- Link between shoulder and elbow of a camera robot; 20 a year, indoors.
- Datum: shoulder axis on the robot's mid-plane; x forward, y left, z to the elbow.
- Shoulder output: face at y −56, pilot 220 mm, twelve M12 on 170 mm, one 10 mm pin on the same circle.
- Elbow output: z 1,095, face at y −106, pilot 150 mm, nine M12 on 115 mm, one 10 mm pin on the same circle.
- A cable harness with 42 mm plugs runs inside. It enters and leaves on the right, opposite the joints.
- Three hose clamps on the right: z 215, 510 and 800, each with two M6 90 mm apart.
- End-stop buffers, 48 mm thick, press on its flanks: about 60 kN, 110 to 130 mm along it from the shoulder axis, and about 30 kN, 105 mm along it from the elbow axis.
- Shoulder torque: 3,200 Nm held, 5,500 Nm peak. Sag blurs the shot, so stiffness matters.

Stiffness asks for a closed box, and the harness needs its inside. At 20 a year I sand-cast it hollow in ductile iron, with 8 mm walls and 1.5° of draft from a parting at y −140.

The beam narrows to 186 × 97 mm. Even the full 5,500 Nm there gives about 34 MPa, so stiffness governs the section. The flanks under the end-stop buffers need more than that. At the shoulder, 60 kN presses on 30 mm beside one edge of a flat 65 mm wide. As a strip fixed at both edges and 100 mm long, an 8 mm wall would bend to about 410 MPa, and ductile iron yields at 250 to 320 MPa. So both flanks and the bevels beside them grow inward to 20 mm, from z 50 to 190 and from z 920 to 1,045, just short of the elbow cover's threads. The same sum then gives about 66 MPa. This adds about 6 kg. The thicker flanks are still to be tested.

Windows of 200 and 144 mm on the right let the plugs through. They also carry the core. The core would float in the iron, so three prints hold it down: one through each hub and one between them. A 50 mm cup plug later closes the middle hole.

The hubs are 24 and 23 mm thick under the M12 heads. Hubs, window rims and clamp pads carry 3 mm of stock and are milled from two sides. The pilots centre the joints, so each pin only has to clock the arm.

The part in CadQuery (millimetres):

```python
"""Lower arm."""

import math
import cadquery as cq

LOWER_ARM = 1095
PITCH = {3: 0.5, 4: 0.7, 5: 0.8, 6: 1, 8: 1.25, 10: 1.5, 12: 1.75, 16: 2, 20: 2.5, 24: 3}
CLEAR = {3: 3.4, 4: 4.5, 5: 5.5, 6: 6.6, 8: 9, 10: 11, 12: 13.5, 16: 17.5}
HEAD = {3: (5.5, 2.5), 4: (7, 3), 5: (8.5, 4), 6: (10, 5), 8: (13, 6), 10: (16, 8), 12: (18, 10), 16: (24, 14)}  # ISO 4762: diameter, key
TIGHT = 0.03
LEAD_IN = 0.6
STOCK = 3  # on cast faces that are machined
DRAFT = 1.5
BLEND = 8  # in the inside corners of castings
AHEAD = (1, 0, 0)
ASTERN = (-1, 0, 0)
LEFT = (0, 1, 0)
RIGHT = (0, -1, 0)


def facing(way, origin=(0, 0, 0)):
    """The plane through origin that looks along way."""
    return cq.Plane(cq.Vector(origin), cq.Vector(LEFT if way[0] else AHEAD), cq.Vector(way))


def offset(on, by):
    """The plane moved along its normal."""
    return cq.Plane(on.origin + on.zDir * by, on.xDir, on.zDir)


def polar(r, angle):
    return r * math.cos(math.radians(angle)), r * math.sin(math.radians(angle))


def circle_of(count, d, start=0):
    return [polar(d / 2, start + 360 * k / count) for k in range(count)]


class Holes:
    def __init__(self, on, points, d, depth, kind="plain", through=True, sink=None, pitch=None):
        self.on, self.points, self.d, self.depth = on, points, d, depth
        self.kind, self.through, self.sink, self.pitch = kind, through, sink, pitch


class Seat:
    def __init__(self, on, d, depth, lead_in=LEAD_IN):
        self.on, self.d, self.depth, self.lead_in = on, d, depth, lead_in


def tapped(on, points, d, depth, through=False, pitch=None, sink=None):
    return Holes(on, points, d, depth, "tapped", through, sink, pitch or PITCH[d])


def clearance(on, points, d, depth, sink=None):
    return Holes(on, points, CLEAR[d], depth, sink=sink)


def reamed(on, points, d, depth, through=True):
    return Holes(on, points, d, depth, "reamed", through)


def zero_mark(way, at, depth=2):
    """A drilled witness mark. The two marks of an axis line up at its zero, which tells the motor's turn; the resolver gives the angle within it."""
    return Holes(offset(facing(way, at), 0.5), [(0, 0)], 3, depth + 0.5, through=False)


SHOULDER = {"out": 220, "out_bolts": (12, 170, 12)}
ELBOW_GEAR = {"out": 150, "out_bolts": (9, 115, 12)}
OUT_DOWEL = (10, 24, 10)  # clocks each link on its reducer: diameter, length, and how far it stands out
SHOULDER_Y = -56
ARM_WALL, ARM_PARTING, ARM_INNER, ARM_OUTER = 8, -140, (-50, -100), (-188, -203)
ARM_ROWS = [(0, -155, 155, -185, -53, 32), (60, -152, 155, -185, -53, 32), (190, -132, 154, -185, -53, 32), (340, -114, 146, -185, -53, 32), (520, -100, 130, -190, -60, 30),
            (720, -92, 104, -198, -99, 26), (860, -90, 96, -200, -103, 24), (960, -98, 102, -200, -103, 24), (1050, -113, 113, -200, -103, 24), (LOWER_ARM, -115, 115, -200, -103, 24)]
ARM_WINDOWS = (200, 144)
ARM_COVER_D = (234, 178)
ARM_CLAMPS = [(16, -192, 215), (-4, -196, 510), (-4, ARM_OUTER[1], 800)]
CLAMP_BOLTS = [(-45, 0), (45, 0)]
CLAMP_L = 108
CLAMP_W = 22
ARM_BOSSES, ARM_INNER_BOSS, ARM_BOSS_D = [(106, -190, 202), (84, -194, 497)], (108, ARM_INNER[0], 172), 22  # for the dressing of other tools
ARM_FLANKS, FLANK_WALL, FLANK_RAMP = [(50, 190), (920, 1045)], 20, 15  # under the end-stop buffers: from and to z, the wall there, and the length of the slopes that lead to it
HUB_RELIEF = 6
ARM_PRINTS, MIDDLE_PRINT, CUP = (80, 46), (15, ARM_ROWS[0][4], 500), (50, 9, 1.5)  # the core is held down through both hubs and a hole between them, which a cup plug closes
ARM_EARTH_AT = (54, 45)  # radius and angle on the shoulder's hub
ARM_PLUG_AT, ARM_PLUG_LEAN, ARM_PLUG_D = (146, -113, 330), 4, (24, 48)
ELBOW_Y = ARM_INNER[1] - 6


def discs(points, d, on, high):
    return cq.Workplane(on).pushPoints(points).circle(d / 2).extrude(high)


def spin(profile, on):
    """Revolves a half section of (r, z) corners about the plane's normal."""
    return cq.Workplane(cq.Plane(on.origin, on.xDir, -on.yDir)).polyline(profile).close().revolve(360, (0, 0), (0, 1))


def drill(body, *patterns):
    """Cuts hole patterns. Threads stand at their major diameter; a blind one has three pitches of core hole under it."""
    for h in patterns:
        body = body.cut(discs(h.points, h.d, h.on, -h.depth))
        if h.kind == "tapped" and not h.through:
            body = body.cut(discs(h.points, round(h.d - h.pitch + 0.01, 1), h.on, -h.depth - 3 * h.pitch))
        if h.sink:
            body = body.cut(discs(h.points, h.sink[0], offset(h.on, STOCK + 1), -h.sink[1] - STOCK - 1))
    return body


def bore(body, *seats):
    for s in seats:
        r = s.d / 2
        body = body.cut(spin([(0, -s.depth), (r, -s.depth), (r, -s.lead_in), (r + s.lead_in, 0), (0, 0)], s.on))
    return body


def even(rows, count):
    """Rows at even steps, on curves that pass through the given ones and never overshoot them."""
    gaps = [b[0] - a[0] for a, b in zip(rows, rows[1:])]
    rates = [[(v - u) / h for u, v in zip(a, b)] for a, b, h in zip(rows, rows[1:], gaps)]
    slopes = [rates[0], *([2 * p * q / (p + q) if p * q > 0 else 0 for p, q in zip(a, b)] for a, b in zip(rates, rates[1:])), rates[-1]]
    out = []
    for i in range(count):
        s, k = i * sum(gaps) / (count - 1), 0
        while k < len(gaps) - 1 and s > gaps[k]:
            s, k = s - gaps[k], k + 1
        t, h = s / gaps[k], gaps[k]
        out.append([(1 + 2 * t) * (1 - t) ** 2 * a + t * (1 - t) ** 2 * h * p + t * t * (3 - 2 * t) * b + t * t * (t - 1) * h * q for a, b, p, q in zip(rows[k], rows[k + 1], slopes[k], slopes[k + 1])])
    return out


ALONG_X = facing(AHEAD)


def bolt_points(bolts, start=0):
    return circle_of(*bolts[:2], start)


def out_dowel(g):
    """Its place between two of the output's screws, seen from the link."""
    return [polar(g["out_bolts"][1] / 2, 180 / g["out_bolts"][0])]


def flip(on):
    return cq.Plane(on.origin, on.xDir, -on.zDir)


def output_cuts(g, on, recess, grip, sink=0):
    """Pilot and screw holes for a reducer's output."""
    d = g["out_bolts"][2]
    return Seat(offset(on, recess), g["out"], recess), clearance(flip(offset(on, -grip - sink)), bolt_points(g["out_bolts"]), d, grip + sink, (HEAD[d][0] + (1 if sink else 4), sink))


def dowel_hole(on, points, dowel):
    d, long, proud = dowel
    return reamed(on, points, d - TIGHT, long - proud + 1, False)


def cone(d, z0, z1):
    """A round boss or pocket that narrows from z0 to z1 by the draft."""
    profile = [(0, z0), (d / 2, z0), (d / 2 - abs(z1 - z0) * math.tan(math.radians(DRAFT)), z1), (0, z1)]
    return profile if z1 > z0 else profile[::-1]


ARM_HUBS = [(SHOULDER, facing(LEFT, (0, SHOULDER_Y, 0)), 24), (ELBOW_GEAR, facing(LEFT, (0, ELBOW_Y, LOWER_ARM)), 23)]
ARM_CUTS = [output_cuts(g, on, 6, grip) for g, on, grip in ARM_HUBS]
ARM_DOWELS = [dowel_hole(on, out_dowel(g), OUT_DOWEL) for g, on, _ in ARM_HUBS]
ARM_MARKS = [zero_mark(AHEAD, (ARM_ROWS[0][2] - 0.5, -92, 0)), zero_mark(ASTERN, (ARM_ROWS[-1][1], -133, LOWER_ARM))]
relief_d = lambda g: g["out_bolts"][1] - 34
ARM_CLAMPING = [Holes(offset(on, -HUB_RELIEF), circle_of(4, relief_d(g) - 16), 9, grip + 2 - HUB_RELIEF) for g, on, grip in ARM_HUBS]  # for holding on the mill
ARM_EARTH = tapped(ARM_CUTS[0][1].on, [polar(*ARM_EARTH_AT)], 6, 12, sink=(32, 0))
CUP_SEAT = Seat(facing(LEFT, MIDDLE_PRINT), CUP[0], 2 * ARM_WALL)
ARM_COVER_ON = [facing(RIGHT, (0, y, z)) for y, z in zip(ARM_OUTER, (0, LOWER_ARM))]
ARM_COVER_BOLTS = [circle_of(6, d - 18, 30) for d in ARM_COVER_D]
ARM_COVER_THREADS = [tapped(on, points, 5, ARM_WALL + 4, True) for on, points in zip(ARM_COVER_ON, ARM_COVER_BOLTS)]
CLAMP_ON = [facing(RIGHT, at) for at in ARM_CLAMPS]
CLAMP_THREADS = [tapped(on, CLAMP_BOLTS, 6, 17, True) for on in CLAMP_ON]
ARM_BOSS_THREADS = [tapped(facing(RIGHT, at), [(0, 0)], 6, 14, True) for at in ARM_BOSSES]
ARM_PLUG_ON = cq.Plane(cq.Location(ARM_PLUG_AT) * cq.Location((0, 0, 0), (0, 1, 0), -ARM_PLUG_LEAN) * cq.Location((0, 0, 0), (0, 0, 1), DRAFT) * ALONG_X.location)
ARM_PLUG_HOLE = Holes(ARM_PLUG_ON, [(0, 0)], ARM_PLUG_D[0], ARM_WALL + 1)


def facets(x0, x1, y0, y1, c, wall):
    """The lower arm's section from its outer face over the parting in front to the inner face, and the same at the rear."""
    x0, x1, y0, y1, c = x0 + wall, x1 - wall, y0 + wall, y1 - wall, c - 0.6 * wall
    lean = lambda y: abs(y - ARM_PARTING) * math.tan(math.radians(DRAFT))
    side = lambda x, way: [(x - way * (c + lean(y0 + c)), y0), (x - way * lean(y0 + c), y0 + c), (x, ARM_PARTING), (x - way * lean(y1 - c), y1 - c), (x - way * (c + lean(y1 - c)), y1)]
    return side(x1, 1), side(x0, -1)


def section_wire(z, front, rear):
    return cq.Wire.makePolygon([cq.Vector(x, y, z) for x, y in front + rear[::-1]], close=True)


def arm_beam(wall):
    """The faceted beam, ending in a half round about each axis."""
    sections = [(z, facets(*row, wall)) for z, *row in even(ARM_ROWS, 21)]
    beam = cq.Workplane(obj=cq.Solid.makeLoft([section_wire(z, front, rear) for z, (front, rear) in sections]))
    for (z, (front, _)), turn in ((sections[0], 1), (sections[-1], -1)):
        end = (
            cq.Workplane("XY", origin=(0, 0, z))
            .polyline([(0, front[0][1]), *front, (0, front[-1][1])])
            .close()
            .revolve(180, (0, 0), (0, turn))
        )
        beam = beam.union(end)
    return beam


def flank_room(z0, z1):
    """What the core leaves to the thick flanks and their bevels; the walls on the left and right stay thin. The slopes start 1 mm inside the thin wall, so that no two faces graze."""
    rows, sections = even(ARM_ROWS, LOWER_ARM + 1), []  # a row for each millimetre of z
    for z, wall in ((z0 - FLANK_RAMP, ARM_WALL + 1), (z0, FLANK_WALL), ((z0 + z1) // 2, FLANK_WALL), (z1, FLANK_WALL), (z1 + FLANK_RAMP, ARM_WALL + 1)):
        _, x0, x1, y0, y1, c = rows[z]
        front, rear = facets(x0 + wall, x1 - wall, y0, y1, c + 0.42 * wall, 0)
        sections.append(section_wire(z, front, rear))
    return (
        cq.Workplane("XY", origin=(-170, -220, z0 - FLANK_RAMP))
        .box(340, 180, z1 - z0 + 2 * FLANK_RAMP, centered=False)
        .cut(cq.Workplane(obj=cq.Solid.makeLoft(sections, True)))
    )


def arm_skin():
    arm = arm_beam(0)
    for (g, on, _), cover, d in zip(ARM_HUBS, ARM_COVER_ON, ARM_COVER_D):
        arm = (
            arm.union(spin(cone(g["out"] + 22, -4, 6 + STOCK), on))
            .cut(spin(cone(g["out"] - 2 * STOCK, 10, STOCK), on))
            .cut(spin(cone(relief_d(g), STOCK, -HUB_RELIEF), on))
            .union(spin(cone(d + 4, -8, STOCK), cover))
        )
    long, wide = CLAMP_L + 6, CLAMP_W + 6
    for on, (x, y, z) in zip(CLAMP_ON, ARM_CLAMPS):
        pad = (
            cq.Workplane(offset(on, -12))
            .placeSketch(cq.Sketch().rect(long, wide).vertices().fillet(6))
            .extrude(12 + STOCK, taper=DRAFT)
        )
        # the inside corner between the pad and the beam
        foot = cq.selectors.BoxSelector(
            (x - long / 2 - 1, y + 1, z - wide / 2 - 1), (x + long / 2 + 1, y + 12, z + wide / 2 + 1), boundingbox=True
        )
        arm = arm.union(pad).edges(foot).fillet(BLEND / 2)
    for on in (*[threads.on for threads in ARM_BOSS_THREADS], facing(LEFT, ARM_INNER_BOSS)):
        arm = arm.union(spin(cone(ARM_BOSS_D, -10, 0), on))
    return arm.union(spin(cone(CUP[0] + 22, -12, 0), CUP_SEAT.on))


def arm_core():
    """It rests in the two windows. Three prints in the cope, 8,000 mm2 of resin sand, take its 1.5 kN of lift."""
    core = arm_beam(ARM_WALL)
    for z0, z1 in ARM_FLANKS:
        core = core.cut(flank_room(z0, z1))
    for (g, on, grip), cover, d in zip(ARM_HUBS, ARM_COVER_ON, ARM_WINDOWS):
        core = core.cut(spin([(0, -grip - 2), (g["out"] / 2 - 6, -grip - 2), (g["out"] / 2 + 6, 0), (0, 0)], on))
        core = core.union(spin(cone(d + 1, -ARM_WALL - 8, 30), cover))
    for on, d in zip((*[on for _, on, _ in ARM_HUBS], CUP_SEAT.on), (*ARM_PRINTS, CUP[0] - STOCK)):
        core = core.union(spin(cone(d, -30, 35), on))
    return core


arm = arm_skin().cut(arm_core())

# Takes the stock off machined faces.
for pilot, _ in ARM_CUTS:
    arm = arm.cut(discs([(0, 0)], pilot.d + 26, pilot.on, 2 * STOCK))
for on, d in zip(ARM_COVER_ON, ARM_COVER_D):
    arm = arm.cut(discs([(0, 0)], d + 8, on, 2 * STOCK))
for on in CLAMP_ON:
    arm = arm.cut(cq.Workplane(on).rect(120, 32).extrude(2 * STOCK))

arm = bore(arm, *[pilot for pilot, _ in ARM_CUTS], CUP_SEAT)
arm = drill(arm, *[holes for _, holes in ARM_CUTS], *ARM_COVER_THREADS, *CLAMP_THREADS, *ARM_CLAMPING, ARM_PLUG_HOLE, ARM_EARTH, *ARM_DOWELS, *ARM_MARKS, *ARM_BOSS_THREADS)

result = arm
```
